An encoder rides on the end of a motor shaft. Its case must not turn, but must follow the shaft's small movements. This part links the case to the motor housing. Datum: shaft axis and the face of the housing's two bosses.

- Bosses 9 mm wide with M3 threads, at y = ±43 mm.
- The case is 50 mm across, and its face lies 0.5 mm above the bosses. It has three M3 threads on a 40 mm circle, the first on the x axis.
- A 20 mm hub turns in the middle.
- Other bosses limit the room to x = ±39 mm; along y there is ±50 mm at the two bosses. Four more bosses stand on the diagonals, 51 mm from the axis at their nearest, and the motor's power leads pass at x = 24, y = 44 mm.
- The shaft may be 0.06 mm off centre in any direction. The resulting force on the encoder must stay under 10 N.
- The shaft also moves lengthwise by about 0.2 mm as the motor warms.
- Any rotation of the case is a position error.
- 4,000 a year.

The case has to give in x and y but not in rotation, so the tether is a cross-slide of thin blades, cut by laser from one sheet. Hard 301 strip, 0.5 mm thick, fills the space between bosses and case and springs back.

A 48 mm hub carries the encoder, with a 28 mm hole round the turning part. Two blades join the hub to a 74 mm frame and bend along x. Two more join the frame to the ears on the bosses and bend along y.

Each blade is 1 mm wide and 44 mm long, held at its middle by a 9 mm neck. That makes four springs, each 17.5 mm long, in each direction: 4 × 12EI/L³ is about 70 N/mm, so 0.06 mm puts some 4 N on the encoder. Rotation loads the blades along their length, where they are stiff. The thin sheet flexes lengthwise with the shaft.

CAD program (CadQuery, mm):

```python
"""Tether. A cross-slide of blades: hub to frame gives along x, frame to ears along y; both are stiff against turning."""

import cadquery as cq

BREAK = 0.5
ENCODER_CIRCLE = 40
TETHER_T, TETHER_W, TETHER_CORNER, TETHER_WINDOW, TETHER_HUB_D, TETHER_HOLE_D, TETHER_SPAN = 0.5, 74, 12, 52, 48, 28, 86
BLADE_L, BLADE_W, BLADE_SLOT, NECK_W = 44, 1, 1.2, 9
TETHER_SCREWS = [(0, TETHER_SPAN / 2), (0, -TETHER_SPAN / 2)]
CLEAR = {3: 3.4, 4: 4.5, 5: 5.5}

frame = cq.Workplane("XY").rect(TETHER_W, TETHER_W).extrude(TETHER_T).edges("|Z").chamfer(TETHER_CORNER)
window = (
    cq.Workplane("XY")
    .rect(TETHER_WINDOW, TETHER_WINDOW)
    .extrude(TETHER_T)
    .edges("|Z")
    .fillet((TETHER_WINDOW - BLADE_L) / 2)
)
hub = cq.Workplane("XY").circle(TETHER_HUB_D / 2).extrude(TETHER_T)
necks = cq.Workplane("XY").rect(TETHER_WINDOW + BLADE_W, NECK_W).extrude(TETHER_T)
ear = (
    cq.Workplane("XY")
    .moveTo(-NECK_W / 2, (TETHER_W - BLADE_W) / 2)
    .lineTo(-NECK_W / 2, TETHER_SPAN / 2)
    .threePointArc((0, (TETHER_SPAN + NECK_W) / 2), (NECK_W / 2, TETHER_SPAN / 2))
    .lineTo(NECK_W / 2, (TETHER_W - BLADE_W) / 2)
    .close()
    .extrude(TETHER_T)
)


def is_neck_corner(edge):
    c = edge.Center()
    return abs(min(abs(c.x), abs(c.y)) - NECK_W / 2) < 0.01 and abs(c.y) < TETHER_W / 2 + 1


body = (
    frame.cut(window)
    .union(hub.union(necks))
    .union(ear)
    .union(ear.mirror("XZ"))
    .edges("|Z")
    .filter(is_neck_corner)
    .fillet(BREAK)
)

x_blades = (TETHER_WINDOW + 2 * BLADE_W + BLADE_SLOT) / 2
y_blades = (TETHER_W - 2 * BLADE_W - BLADE_SLOT) / 2

result = (
    body.pushPoints([(x_blades, 0), (-x_blades, 0)])
    .slot2D(BLADE_L, BLADE_SLOT, 90)
    .cutBlind(TETHER_T)
    .pushPoints([(0, y_blades), (0, -y_blades)])
    .slot2D(BLADE_L, BLADE_SLOT)
    .cutBlind(TETHER_T)
    .pushPoints([(0, 0)])
    .circle(TETHER_HOLE_D / 2)
    .cutBlind(TETHER_T)
    .polarArray(ENCODER_CIRCLE / 2, 0, 360, 3)
    .circle(CLEAR[3] / 2)
    .cutBlind(TETHER_T)
    .pushPoints(TETHER_SCREWS)
    .circle(CLEAR[3] / 2)
    .cutBlind(TETHER_T)
)
```
